This is the insulating body of a 12 kV outdoor post, cemented between two aluminium fittings. Heights are from the floor of the lower socket.

- Lower socket: 80 mm across at its mouth, 26 deep, narrowing 3° a side.
- Upper socket: floor at 171, mouth at 149, 59 across, the same taper.
- Each has four ribs standing 3 mm inward and a shallow groove round the wall. A 1 mm rubber pad lies on each floor.

Loads: 4 kN sideways at height 192, in any direction, and 75 N m of twist. Neither end may pull out or turn in its cement.

Creepage between the fittings must be at least 300 mm. It stands in rain, ice and dirt from -60 to +40 °C for 25 years. We use 9,000 a year.

Creepage and bending pull against each other: sheds add surface path, while the core between them must stay thick. Three sheds of 126 mm at a pitch of 37 mm give about 311 mm along the glaze. Their tops slope 15° to shed water.

The core is 45 mm. Just above the lowest shed, 4 kN acts 124 mm away and gives 4,000 x 124 / 8,946 = 55 MPa. Below that shed the lever is longer, so the neck is 54 mm and sees 41 MPa. At 45 mm it would see 70. Roots have 7 mm radii.

The foot widens to 62 mm in the larger socket. Both ends have a groove 1.5 mm deep that locks the cement against pull, and four flats that lock it against twist.

The body is turned and flatted while green, glazed and fired. Firing shrinkage varies, so both ends are then ground to the 169 mm length between the pads.

The model, in FreeCAD:

```python
"""Porcelain. Its lower end stands on z = 0, on the pad, 1 mm above the lower socket's floor.

BASE_FLOOR, CORE_Z, SHED_Z and CAP_Z count from the lower fitting's underside, 23 mm below that floor.
"""

import math
import FreeCAD as App
import Part
from FreeCAD import Vector


def sin(degrees):
    return math.sin(math.radians(degrees))


def cos(degrees):
    return math.cos(math.radians(degrees))


def tan(degrees):
    return math.tan(math.radians(degrees))


POST_H = 215
BASE_H = 49
BASE_SOCKET_H = 26
CAP_H = 32
CAP_LUG_H = 11
CAP_SOCKET_H = 22
CORE_D, CORE_FOOT_D = 45, 62
FOOT_PROUD, FOOT_RISE, FOOT_R = 2, 4, 3  # the foot's shoulder over its base
NECK_D = 54  # under the lowest shed, where the post is bent hardest
SHED_D, SHED_Z, SHED_PITCH, SHEDS = 126, 70.5, 37, 3
SHED_RIM, SHED_SLOPE, SHED_ROOT = 5, 15, 7
GROOVE_FROM, GROOVE_TO, GROOVE_DEEP = 5, 14, 1.5  # in the porcelain's unglazed ends and in both sockets: the cement can't pull out
CORE_CHAMFER = 1.5
PAD_T = 1
FLATS, FLAT_DEEP, FLAT_L = 4, 3, 17  # on both ends of the porcelain: they key it to the cement against turning
BASE_FLOOR = BASE_H - BASE_SOCKET_H
CAP_Z = POST_H - CAP_LUG_H - CAP_H
CORE_Z = BASE_FLOOR + PAD_T
CORE_H = CAP_Z + CAP_SOCKET_H - PAD_T - CORE_Z  # ground to length
UP = Vector(0, 0, 1)


def rounded(before, corner, after, radius):
    """The arc that rounds the corner between two straight lines."""
    u = (before - corner).normalize()
    v = (after - corner).normalize()
    half = math.degrees(u.getAngle(v)) / 2
    reach = radius / tan(half)
    middle = corner + (u + v).normalize() * (radius / sin(half) - radius)
    return Part.Arc(corner + u * reach, middle, corner + v * reach)


core, foot, rim = CORE_D / 2, CORE_FOOT_D / 2, SHED_D / 2 - SHED_RIM
near, far, deep = GROOVE_FROM, GROOVE_TO, GROOVE_DEEP
shoulder = BASE_H - CORE_Z + FOOT_PROUD

# The arcs of the profile from the foot up, with straight lines between them
foot_edge = Vector(foot, 0, shoulder)
root = Vector(NECK_D / 2, 0, shoulder + FOOT_RISE)
arcs = [
    rounded(Vector(foot, 0, far), foot_edge, root, FOOT_R),
    rounded(foot_edge, root, root + UP, SHED_ROOT),
]
for k in range(SHEDS):
    z = SHED_Z - CORE_Z + k * SHED_PITCH
    under = Vector(root.x, 0, z - SHED_RIM)
    lip = Vector(rim, 0, z - SHED_RIM)
    brow = Vector(rim + SHED_RIM * sin(SHED_SLOPE), 0, z + SHED_RIM * cos(SHED_SLOPE))
    arcs.append(rounded(root, under, lip, SHED_ROOT))
    arcs.append(Part.Arc(lip, Vector(SHED_D / 2, 0, z), brow))
    root = Vector(core, 0, brow.z + (brow.x - core) * tan(SHED_SLOPE))
    arcs.append(rounded(brow, root, root + UP, SHED_ROOT))
lines = [Part.LineSegment(a.EndPoint, b.StartPoint) for a, b in zip(arcs, arcs[1:])]

# Both grooved ends, closed along the axis
ends = Part.makePolygon([
    arcs[-1].EndPoint,
    Vector(core, 0, CORE_H - far),
    Vector(core - deep, 0, CORE_H - far + deep),
    Vector(core - deep, 0, CORE_H - near - deep),
    Vector(core, 0, CORE_H - near),
    Vector(core, 0, CORE_H - CORE_CHAMFER),
    Vector(core - CORE_CHAMFER, 0, CORE_H),
    Vector(0, 0, CORE_H),
    Vector(0, 0, 0),
    Vector(foot - CORE_CHAMFER, 0, 0),
    Vector(foot, 0, CORE_CHAMFER),
    Vector(foot, 0, near),
    Vector(foot - deep, 0, near + deep),
    Vector(foot - deep, 0, far - deep),
    Vector(foot, 0, far),
    arcs[0].StartPoint,
])
edges = [curve.toShape() for curve in arcs + lines] + ends.Edges
profile = Part.Face(Part.Wire(Part.sortEdges(edges)[0]))
body = profile.revolve(Vector(0, 0, 0), UP, 360)

flats = []
for z, diameter in ((0, CORE_FOOT_D), (CORE_H - FLAT_L, CORE_D)):
    flat = Part.makeBox(2 * FLAT_DEEP, diameter, FLAT_L, Vector(diameter / 2 - FLAT_DEEP, -diameter / 2, z))
    for k in range(FLATS):
        flats.append(flat.rotated(Vector(0, 0, 0), UP, k * 360 / FLATS))

result = body.cut(flats)
Part.show(result)
```
